A battery of 84 × 36 × 17 mm and 100 g lies inside a robot's metal waist, a channel 90 mm long and 26 high inside. Measure sideways from the channel's middle. Screws and nuts stand up to 2 mm into it from above and below around x = ±34.5, and from above around x = 0, within 7 mm of each centre plus their heads. This part must keep them off the battery's soft sleeve. The battery's middle is 1 mm to the left; foam presses it backward from the front. A metal plate 17 mm behind the battery takes two 2.9 mm tapping screws at mid-height, at 3 mm right and 25 left. The battery must stay put when the robot falls, yet come out of the right end without tools, pushed by a finger from the left. 2,000 a year, flame-retardant.

Insulating walls, a spring catch and screw bosses in one piece call for injection moulding, in ABS V0.

The walls are 1.5 mm, but 1.4 mm at the left end's stop. At the open front the tray is 21.2 mm high, so 2.4 mm remains above and below for the 2 mm screw ends. Four narrow runners, 20 mm either side of the middle, bridge that gap between the screw groups. The pocket leaves the battery 0.3 mm of play at the back and widens by 0.5° of draft.

The catch is a tongue 32 mm long, cut free in the back wall, with a 2.5 mm barb. Bending it clear strains the root by about 1.5 × 1.5 × 2.5 / 32² = 0.55%, which ABS takes repeatedly. At the left, an 8 mm deep stop holds the battery and leaves the rest open for a finger.

Floor and roof draw in by 3° at the ends, so the mould's halves close on a slope and don't scrape. Two hollow bosses reach back to the plate.

CAD program (CadQuery, mm):

```python
"""Battery tray. Walls the battery off from the screws in both flanges. It opens to the beam's web, rides on four runners, and has a catch at the right end."""

import math
import cadquery as cq

T = 2
BEAM_L = 90
BEAM_H = 30
BATTERY = (84, 36, 17)
BATTERY_AT = cq.Vector(1, -11, BEAM_H / 2)
BATTERY_PLAY = 0.3
TRAY_WALL = 1.5
TRAY_DRAFT = 0.5
TRAY_END_LEAN = 3  # the ends of floor and roof draw in toward the mouth, and the mould's halves shut along them
TRAY_FILLET = 0.6
TRAY_STOP = 8
RUNNER = 1.8
RUNNER_X = 20
RUNNER_PLAY = 0.1
CATCH = (32, 10)
CATCH_SLOT = 1.5
BARB = (2.5, 0.5, 8)  # height, land and width
TRAY_SCREWS = (-3, 25)
BOSS_D = 6.4
BOSS_DRAFT = 1
BOSS_CORE = 3.6
BOSS_PILOT = (2.5, 9)  # where the screw's tip lies; it narrows to 2.2
CARRIER_Y = 24
TRAY_MOUTH = BATTERY_AT.y - BATTERY[1] / 2
TRAY_BACK = BATTERY_AT.y + BATTERY[1] / 2
TRAY_FLARE = BATTERY[1] * math.tan(math.radians(TRAY_DRAFT))
TRAY_INSIDE = BATTERY[2] + 2 * (BATTERY_PLAY + TRAY_FLARE)  # at its mouth
TRAY_ENDS = {side: cq.Vector(side * (BEAM_L / 2 - depth * math.tan(math.radians(TRAY_DRAFT))), TRAY_MOUTH + depth)
             for side, depth in ((-1, BATTERY[1]), (1, BATTERY[1] - TRAY_STOP))}  # where the tray is longest: at the catch and at the stop
TRAY_LIPS = {side: cq.Vector(end.x - side * (end.y - TRAY_MOUTH) * math.tan(math.radians(TRAY_END_LEAN)), TRAY_MOUTH) for side, end in TRAY_ENDS.items()}


def tray_plane(y):
    return cq.Workplane("XZ", origin=(0, y, BEAM_H / 2))


def drafted(outline, depth):
    """Runs an outline from the mouth toward the back, drawing it in by the tray's draft."""
    inset = depth * math.tan(math.radians(TRAY_DRAFT))
    back = outline(inset).moved(cq.Location((0, 0, -depth)))
    return tray_plane(TRAY_MOUTH).placeSketch(outline(0), back).loft(ruled=True)


def screw_cones(d, start, end):
    """A drafted round at each screw."""
    length = end - start
    tip_r = d / 2 - length * math.tan(math.radians(BOSS_DRAFT))
    cone = cq.Solid.makeCone(d / 2, tip_r, length, cq.Vector(0, 0, 0), cq.Vector(0, 0, -1))
    return tray_plane(start).pushPoints([(x, 0) for x in TRAY_SCREWS]).eachpoint(lambda loc: cone.moved(loc), True)


left, right = (BATTERY_AT.x + side * (BATTERY[0] / 2 + BATTERY_PLAY) for side in (1, -1))
tip, pilot = TRAY_ENDS[-1].x, CARRIER_Y - BOSS_PILOT[1]


def outside(inset):
    height = TRAY_INSIDE + 2 * TRAY_WALL
    roots = cq.selectors.BoxSelector(
        (-RUNNER_X - RUNNER, -height / 2 - 0.1, -1), (RUNNER_X + RUNNER, height / 2 + 0.1, 1)
    )
    return (
        cq.Sketch()
        .rect(BEAM_L - 2 * inset, height - 2 * inset)
        .push([(-RUNNER_X, 0), (RUNNER_X, 0)])
        .rect(RUNNER - 2 * inset, BEAM_H - 2 * (T + RUNNER_PLAY) - 2 * inset)
        .reset()
        .clean()
        .vertices(roots)
        .fillet(TRAY_FILLET + inset)
    )


def inside(inset):
    return (
        cq.Sketch()
        .push([(left + TRAY_FLARE - BEAM_L, 0)])
        .rect(2 * BEAM_L - 2 * inset, TRAY_INSIDE - 2 * inset)
        .reset()
        .vertices()
        .fillet(2 * TRAY_FILLET - inset)
    )


def finger(inset):
    return cq.Sketch().push([(left, 0)]).rect(BATTERY[2] - 2 * inset, TRAY_INSIDE - 2 * inset).reset()


tray = drafted(outside, BATTERY[1] + TRAY_WALL).cut(drafted(inside, BATTERY[1]))
tray = tray.edges(
    cq.selectors.BoxSelector((tip + 0.5, TRAY_BACK - 0.1, 0), (BEAM_L / 2, TRAY_BACK + 0.1, BEAM_H))
).fillet(TRAY_FILLET)

# a finger pushes the battery out from this end
tray = tray.cut(drafted(finger, BATTERY[1] - TRAY_STOP))

for side, end in TRAY_ENDS.items():
    tray = tray.cut(
        cq.Workplane("XY")
        .polyline([(end.x, end.y), (TRAY_LIPS[side].x, TRAY_MOUTH), (side * BEAM_L, TRAY_MOUTH), (side * BEAM_L, end.y)])
        .close()
        .extrude(BEAM_H)
    )

catch_slots = (
    tray_plane(TRAY_BACK)
    .pushPoints([(right, side * (CATCH[1] + CATCH_SLOT) / 2) for side in (-1, 1)])
    .slot2D(2 * CATCH[0], CATCH_SLOT)
    .extrude(-TRAY_WALL)
)
barb = (
    cq.Workplane("XY", origin=(0, 0, BEAM_H / 2))
    .polyline([(tip, TRAY_BACK), (right - BARB[1], TRAY_BACK - BARB[0]), (right, TRAY_BACK - BARB[0]), (right, TRAY_BACK)])
    .close()
    .extrude(BARB[2] / 2, both=True)
)
tray = tray.cut(catch_slots).union(barb)

tray = tray.union(screw_cones(BOSS_D, TRAY_BACK + TRAY_WALL, CARRIER_Y))
tray = (
    tray.edges("%CIRCLE")
    .filter(lambda edge: math.isclose(edge.radius(), BOSS_D / 2, abs_tol=1e-4))
    .fillet(TRAY_FILLET)
)
for d, start, end in ((BOSS_CORE, TRAY_BACK, pilot), (BOSS_PILOT[0], pilot, CARRIER_Y)):
    tray = tray.cut(screw_cones(d, start, end))

result = tray
```
